Last gear and output shaft of a servo, in one piece. Heights from the gearbox deck.
- Driven 34:12 by a pinion at 11.5 mm centres: 12 teeth, module 0.5, 20 degrees, shift +0.25, tip 7.1, from 3.5 to 7.45.
- Lower ball bearing 6×13×3.5 from 2.2, held by its inner ring; upper 6×10×2.5 from 9.4, held by its outer ring.
- Horn: 25-tooth spline, 5.9 across, above the cover at 12.9; M3 screw.
- Sensor coupler 3.44×5.04×2.4, corners 0.82, carried from 6.1 to 8.5; at neutral its long side lies square to the line to the pinion.
- Two cover blocks, 5.1 to 9.6 out from the axis, from 7.25 up, must stop the gear 100 degrees each way from neutral. Their faces run parallel to the radii 80 degrees either side of the pinion, 1.2 nearer to it.
- A 14.15 wheel turns on the pinion's axis from 7.45 up.
- Gear room: radius 9.0.
- 1.99 N m at stall, with 100 N sideways near the tip. 200,000 a year.

A hob cutting the spline would run into the bearing journal only 0.9 below it, and the coupler's socket is blind and not round. Metal injection moulding forms teeth, spline, socket and lug together. 16MnCr5 is then case-hardened, and both bearing seats are ground.

The pinion's count and the centres give 34 teeth. The face is 4.0, of which 3.5 meshes: 234 / (3.5 x 0.5 x 0.3) = 450 MPa at stall, with 0.3 as form factor.

The lower bearing sits 2.7 deep in the gear's underside, which saves that height. It leaves 1.2 of steel under the tooth roots. The upper journal is 5.99, so the bearing slides on.

The neck is 5.1 across round the M3 thread and sees 1,990 / 22.9 = 87 MPa in torsion. A lug 2.4 wide stands on the gear's top and meets the blocks. The 7.2 hub clears the neighbouring wheel by 0.8.

CAD program (CadQuery, mm):

```python
"""Output gear at neutral. z = 0 is its underside, 3.0 above the deck; +x points to the pinion."""

import math
import cadquery as cq


class Teeth:
    def __init__(self, module, count, shift, tip_d):
        self.module, self.count, self.shift, self.tip_d = module, count, shift, tip_d

    @property
    def root_d(self):
        return self.module * (self.count - 2.5 + 2 * self.shift)


class Bearing:
    def __init__(self, d, width, inner_d, outer_bore):
        self.d, self.width = d, width
        self.inner_d = inner_d  # outside of the inner ring
        self.outer_bore = outer_bore  # inside of the outer ring


lead_in = 0.3
pressure_angle, backlash = 20, 0.02
output_teeth = Teeth(0.5, 34, -0.25, 17.7)
output_t = 4.0
edge_break = 0.1
output_z = 3.0
hub_d, hub_top, journal_top, neck_top, output_h = 7.2, 6.3, 9.0, 9.9, 14.1
neck_d, tip_chamfer, rim_chamfer = 5.1, 0.35, 0.2
spline_count, spline_d, spline_root_d, spline_land = 25, 5.9, 5.2, 0.14
horn_thread, horn_pitch, horn_thread_l, horn_drill_l, horn_sink_d = 3.0, 0.5, 5.0, 6.8, 3.6
vent_w, vent_h = 1.0, 1.4
lug_r, lug_l, lug_w, lug_top = 5.1, 2.5, 2.4, 6.2  # the stop lug
socket_l, socket_w, socket_r, socket_top = 5.0, 3.4, 0.8, 5.5
lower_bearing = Bearing(13.0, 3.5, 8.0, 11.2)  # 686 open, static rating 440 N
bearing_bore, bearing_play, lower_bearing_z, relief_h = 6.0, 0.01, 2.2, 0.2  # only the ring in the cover is pressed, the others slide on
journal_d, seat_d = bearing_bore - bearing_play, lower_bearing.d + bearing_play
seat_h = lower_bearing_z + lower_bearing.width - output_z


def polar(r, angle):
    return r * math.cos(angle), r * math.sin(angle)


def half_tooth(teeth, r):
    """Half the angle that an involute tooth takes up at radius r."""
    alpha = math.radians(pressure_angle)
    pitch_r = teeth.module * teeth.count / 2
    thickness = teeth.module * (math.pi / 2 + 2 * teeth.shift * math.tan(alpha)) - backlash
    beta = math.acos(min(1, pitch_r * math.cos(alpha) / r))
    return thickness / (2 * pitch_r) + math.tan(alpha) - alpha - math.tan(beta) + beta


def gear_outline(teeth):
    """Involute teeth with rounded roots, one tooth on +x."""
    foot, tip, pitch = teeth.root_d / 2 + teeth.module / 4, teeth.tip_d / 2, 2 * math.pi / teeth.count
    radii = [foot + (tip - foot) * k / 5 for k in range(6)]
    outline = cq.Workplane("XY").moveTo(*polar(foot, -half_tooth(teeth, foot)))
    for k in range(teeth.count):
        rise, fall = ([polar(r, k * pitch + side * half_tooth(teeth, r)) for r in radii] for side in (-1, 1))
        outline = (
            outline.spline(rise[1:], includeCurrent=True)
            .threePointArc(polar(tip, k * pitch), fall[-1])
            .spline(fall[-2::-1], includeCurrent=True)
            .threePointArc(polar(teeth.root_d / 2, (k + 0.5) * pitch), polar(foot, (k + 1) * pitch - half_tooth(teeth, foot)))
        )
    return outline.close()


def spline_corners():
    pitch, land = 2 * math.pi / spline_count, spline_land / spline_d
    corners = [(spline_d / 2, -land), (spline_d / 2, land), (spline_root_d / 2, pitch / 2 - land / 2), (spline_root_d / 2, pitch / 2 + land / 2)]
    return [polar(r, k * pitch + a) for k in range(spline_count) for r, a in corners]


def turned(points):
    """A round piece, from the (diameter, z) corners of half its section."""
    return cq.Workplane("XZ").polyline([(d / 2, z) for d, z in points]).close().revolve(360, (0, 0, 0), (0, 1, 0))


def vent_arch():
    return (
        cq.Workplane("YZ")
        .moveTo(-vent_w / 2, output_t)
        .lineTo(vent_w / 2, output_t)
        .lineTo(vent_w / 2, output_t + vent_h - vent_w / 2)
        .threePointArc((0, output_t + vent_h), (-vent_w / 2, output_t + vent_h - vent_w / 2))
        .close()
    )


def spline_head():
    head = cq.Workplane("XY", origin=(0, 0, neck_top)).polyline(spline_corners()).close().extrude(output_h - neck_top)
    return head.cut(turned([(spline_d - 2 * tip_chamfer, output_h), (spline_d + 0.2, output_h - tip_chamfer - 0.1), (spline_d + 0.2, output_h)]))


tip, journal, seat, relief_d, c = output_teeth.tip_d + 0.02, journal_d, seat_d, lower_bearing.outer_bore, rim_chamfer
gear = turned([(0, 0), (tip - 2 * c, 0), (tip, c), (tip, output_t - c), (tip - 2 * c, output_t), (0, output_t)])
gear = gear.intersect(gear_outline(output_teeth).extrude(output_t))
hub = turned([(0, output_t), (hub_d, output_t), (hub_d, hub_top - edge_break), (hub_d - 2 * edge_break, hub_top), (journal, hub_top),
              (journal, journal_top - lead_in), (journal - 2 * lead_in, journal_top), (neck_d, journal_top), (neck_d, neck_top), (0, neck_top)])
lug = (
    cq.Workplane("XY", origin=(-lug_r - lug_l / 2, 0, output_t))
    .box(lug_l, lug_w, lug_top - output_t, centered=(True, True, False))
    .edges("|Z")
    .fillet(rim_chamfer)
)
gear = gear.union(hub).union(spline_head()).union(lug)

# Seat of the lower bearing, and the coupler's socket with its vent
gear = gear.cut(turned([(0, 0), (seat + 2 * lead_in, 0), (seat, lead_in), (seat, seat_h), (relief_d, seat_h),
                        (relief_d, seat_h + relief_h), (0, seat_h + relief_h)]))
socket = cq.Workplane("XY").box(socket_w, socket_l, socket_top, centered=(True, True, False)).edges("|Z").fillet(socket_r)
gear = gear.cut(socket).cut(vent_arch().extrude(hub_d))

# M3 for the horn screw
core, floor = horn_thread - horn_pitch, output_h - horn_drill_l
gear = gear.cut(turned([(0, floor - 0.75), (core, floor), (core, output_h - horn_thread_l), (horn_thread, output_h - horn_thread_l),
                        (horn_thread, output_h - (horn_sink_d - horn_thread) / 2), (horn_sink_d, output_h), (0, output_h)]))

result = gear
```
